A small motor drives a sweeping brush through spur gears, and this is the first gear, on the motor's shaft. Heights are measured down from the motor's mounting face.

- Shaft: 2 mm diameter, knurled, ending 7 mm down.
- Mating gear: acetal, module 0.5, 44 teeth, 20° pressure angle, profile shift −0.3. Its axis is 14 mm away and its teeth lie 4.2 to 6.4 mm down.
- The gearbox cover ends 2 mm down.
- Speed 7,900 rpm. A blocked brush asks for 3.5 mN m here.
- Hair and fine dust may get in; there is no relubrication.
- 200,000 a year.

A centre distance of 14 mm at module 0.5 leaves 12 teeth. That few would be undercut at the root, which needs a shift of at least (17 − 12)/17 = 0.29. A shift of +0.3 cures it and balances the −0.3 of the mating gear, so the distance stays standard.

Moulded PA6 runs well against acetal; two gears of the same plastic would wear faster. The load is small: 3.5 mN m at 3 mm radius is 1.2 N on a tooth.

The face is 3.4 mm wide, 0.6 mm more than the mating teeth at each side, so small errors in pressing it on do not matter. It ends flush with the shaft.

The bore is 0.05 mm under the shaft and grips the knurl. Between bore and tooth root 1.5 mm of nylon remains to carry that press fit.

The model, in build123d:

```python
"""Brush pinion. z = 0 is the end flush with the shaft's tip, 7 mm down from the motor's mounting face; z rises toward the motor."""

from math import acos, cos, degrees, pi, radians, sin, tan
from build123d import *

DRAFT = 0.5
PRESS = 0.05
PINION_TEETH = 12
SHIFT = 0.3
MOTOR_SHAFT_D = 2
BRUSH_MODULE = 0.5


def polar(radius, angle, centre=(0, 0)):
    return centre[0] + radius * cos(radians(angle)), centre[1] + radius * sin(radians(angle))


def discs(diameter, *centres):
    with BuildSketch(mode=Mode.PRIVATE) as sketch:
        with Locations(*(centres or [(0, 0)])):
            Circle(diameter / 2)
    return sketch.sketch


def teeth(module, count, shift=0.0, backlash=0.12, phase=0.0):
    """An involute spur gear, 20 degrees; a tooth points along +x, turned by phase pitches."""
    pitch_r, pressure = module * count / 2, radians(20)
    base_r, tip_r, root_r = pitch_r * cos(pressure), pitch_r + module * (1 + shift), pitch_r - module * (1.25 - shift)
    half = (module * (pi / 2 + 2 * shift * tan(pressure)) - backlash / 2) / (2 * pitch_r) + tan(pressure) - pressure
    start_r = max(base_r, root_r)
    flank = [(r, degrees(half - tan(acos(base_r / r)) + acos(base_r / r))) for r in (start_r, (start_r + tip_r) / 2, tip_r)]
    edges, step = [], 360 / count
    for k in range(count):
        rise, fall = ([polar(r, (k + phase) * step + s * a) for r, a in flank] for s in (-1, 1))
        foot = [polar(root_r, (k + phase) * step + a) for a in (flank[0][1], step - flank[0][1])] if root_r < base_r else []
        gap = [fall[0], *foot, polar(start_r, (k + 1 + phase) * step - flank[0][1])]
        edges += [Edge.make_three_point_arc(*rise), Edge.make_line(rise[2], fall[2]), Edge.make_three_point_arc(*fall[::-1])]
        edges += [Edge.make_line(a, b) for a, b in zip(gap, gap[1:])]
    return Face(Wire(edges))


def drawn(profiles, start, end, axis="Z", slope=DRAFT):
    """Profiles extruded along an axis, narrowing by the draft. They are drawn in (y, z), (x, z) or (x, y)."""
    way = Vector(*(float(axis == name) for name in "XYZ"))
    plane = Plane(way * start, x_dir=(0, 1, 0) if axis == "X" else (1, 0, 0), z_dir=-way if axis == "Y" else way)
    way, solids = way * (1 if end > start else -1), []
    for face in (f for p in (profiles if isinstance(profiles, list) else [profiles]) for f in p.faces()):
        solid = extrude(plane * face, abs(end - start), dir=way, mode=Mode.PRIVATE).solid()
        if slope:
            walls = [f for f in solid.faces() if abs(f.normal_at().dot(way)) < 0.5]
            solid = solid.draft(walls, Plane(plane.origin, z_dir=way), slope)
        solids.append(solid)
    return solids


def pad(profiles, start, end, axis="Z", slope=DRAFT):
    add(drawn(profiles, start, end, axis, slope))


def pocket(profiles, mouth, floor, axis="Z", slope=DRAFT):
    add(drawn(profiles, mouth, floor, axis, slope), mode=Mode.SUBTRACT)


def plate(profiles, start, end, axis="Z"):
    pad(profiles, start, end, axis, 0)


def pierce(profiles, start, end, axis="Z"):
    pocket(profiles, start, end, axis, 0)


def holes(diameter, centres, start, end, axis="Z"):
    pierce(discs(diameter, *centres), start, end, axis)


module = BRUSH_MODULE
face = 3.4

with BuildPart() as gear:
    plate(teeth(module, PINION_TEETH, SHIFT, phase=0.5), 0, face)
    holes(MOTOR_SHAFT_D - PRESS, [(0, 0)], 0, face)

result = gear.part
```
